Spent air from a hand tool's motor leaves at the rear, round the air inlet, through a cover that also holds the silencing felt. x = 0 is the cover's joint with the grip, and x runs back.

- Housing tail: 36.2 mm across to x = 5.5, with a 1.5 mm O-ring in a groove 34.1 mm across at x = 1.5 to 3.5, to be sealed.
- A 36 x 3 mm rubber ring presses on the front face.
- Inlet fitting: a 17 mm shank along the axis; its 21 mm shoulder clamps the cover at x = 37.
- Felt ring: 35.4 mm outside, 16.5 mm bore, 6 mm thick, lying against a boss that ends at x = 12.5. It must not block the outlets.
- Outlets face rearward, at least 100 mm² in all.
- At most 50 mm across. Cold, oily air; knocks. 20,000 a year.

I mould it in glass-filled nylon, PA6-GF30, and shape it so that everything draws along the axis. A plain two-plate mould, parted at the front face, then makes it without slides.

The outside has two tiers. The large one, 45 mm falling to 40, houses the felt. The small one, 27 mm falling to 25, reaches back round the shank to the fitting's shoulder, through a 17.2 mm hole. The step between them, at x = 23, faces rearward, so the outlets go there: six curved slots 2.8 mm wide, about 148 mm² together.

Inside, six low ribs hold the felt 2.5 mm off that wall, so air can spread behind it to every slot. The bore is about 36.5 mm over the tail and squeezes the O-ring by about a fifth. Outside, tapered ribs stand between the slots and give fingers a hold. Most walls are a little over 2 mm.

The model, in CadQuery:

```python
"""Exhaust sleeve."""

import math

import cadquery as cq

EXHAUST_L = 37
SHOULDER_X = 23
EXHAUST_WALL, EXHAUST_HOLE = 2.2, 17.2
EXHAUST = [(0, 22.6, 0), (4, 22.5, 1), (7, 20.7, 3), (SHOULDER_X, 19.9, 1), (SHOULDER_X, 13.6, 0.5), (EXHAUST_L, 12.3, 1)]
EXHAUST_INSIDE = [(0, 18.7, 0), (1, 18.3, 0), (SHOULDER_X - EXHAUST_WALL, 17.8, 0.5), (SHOULDER_X - EXHAUST_WALL, 11.4, 1), (EXHAUST_L - EXHAUST_WALL, 10.3, 0.8),
                  (EXHAUST_L - EXHAUST_WALL, EXHAUST_HOLE / 2 + 0.05, 0), (EXHAUST_L, EXHAUST_HOLE / 2, 0)]
RIBS, RIB_LARGE, RIB_SMALL = 6, ((3.5, 22.2, 5.5), (21.8, 20.1, 2)), ((22, 15.4, 6), (35.8, 13.1, 4))
OUTLET_R, OUTLET_W, OUTLET_SPAN = 15.8, 2.8, 24
PLENUM = 2.5
PLENUM_RIB = 1.4


def rounded(corners):
    """A face through (u, v, corner radius)."""
    points = [c[:2] for c in corners]
    sketch = cq.Sketch().polygon(points + points[:1])
    for u, v, radius in corners:
        if radius:
            sketch = sketch.vertices(cq.selectors.NearestToPointSelector((u, v, 0))).fillet(radius).reset()
    return sketch


def exhaust_shape(section):
    profile = rounded([(0, 0, 0), *section, (EXHAUST_L, 0, 0)])
    return cq.Workplane("XY").placeSketch(profile).revolve(360, (0, 0, 0), (1, 0, 0))


def around(shape, angle):
    """The shape turned about the sleeve's axis."""
    return shape.rotate((0, 0, 0), (1, 0, 0), angle)


def exhaust_room():
    """The sleeve's hollow, with the ribs that the felt lies on."""
    room = exhaust_shape(EXHAUST_INSIDE)
    spread = 2 * PLENUM * math.tan(math.radians(2))
    felt_rib = (
        cq.Workplane("YZ", origin=(SHOULDER_X - EXHAUST_WALL - PLENUM, OUTLET_R + 0.2, 0))
        .rect(6, PLENUM_RIB)
        .workplane(offset=PLENUM)
        .rect(6 + spread, PLENUM_RIB + spread)
        .loft()
    )
    for k in range(RIBS):
        room = room.cut(around(felt_rib, 180 / RIBS + 360 / RIBS * k))
    return room


def trapezoid(r, width):
    """A rib's section, with its top at r."""
    bottom = (width + 2) / 2
    top = bottom - 2.5 / math.tan(math.radians(68))
    return [(-bottom, r - 2.5), (bottom, r - 2.5), (top, r), (-top, r)]


def polar(r, angle):
    return r * math.cos(math.radians(angle)), r * math.sin(math.radians(angle))


def outlet():
    """The cutter for one curved slot in the shoulder."""
    inner, outer = OUTLET_R - OUTLET_W / 2, OUTLET_R + OUTLET_W / 2
    half = OUTLET_SPAN / 2
    u, v = polar(OUTLET_R, half)
    du, dv = polar(OUTLET_W / 2, half + 90)
    tip = (u + du, v + dv)
    return (
        cq.Workplane("YZ", origin=(SHOULDER_X, 0, 0))
        .moveTo(*polar(outer, -half))
        .threePointArc((outer, 0), polar(outer, half))
        .threePointArc(tip, polar(inner, half))
        .threePointArc((inner, 0), polar(inner, -half))
        .threePointArc((tip[0], -tip[1]), polar(outer, -half))
        .close()
        .extrude(-EXHAUST_WALL)
    )


sleeve = exhaust_shape(EXHAUST)
for (x1, r1, width1), (x2, r2, width2) in (RIB_LARGE, RIB_SMALL):
    rib = (
        cq.Workplane("YZ", origin=(x1, 0, 0))
        .polyline(trapezoid(r1, width1))
        .close()
        .workplane(offset=x2 - x1)
        .polyline(trapezoid(r2, width2))
        .close()
        .loft()
    )
    for k in range(RIBS):
        sleeve = sleeve.union(around(rib, 360 / RIBS * k))

sleeve = sleeve.cut(exhaust_room())

slot = outlet()
for k in range(RIBS):
    sleeve = sleeve.cut(around(slot, 360 / RIBS * k))

result = sleeve
```
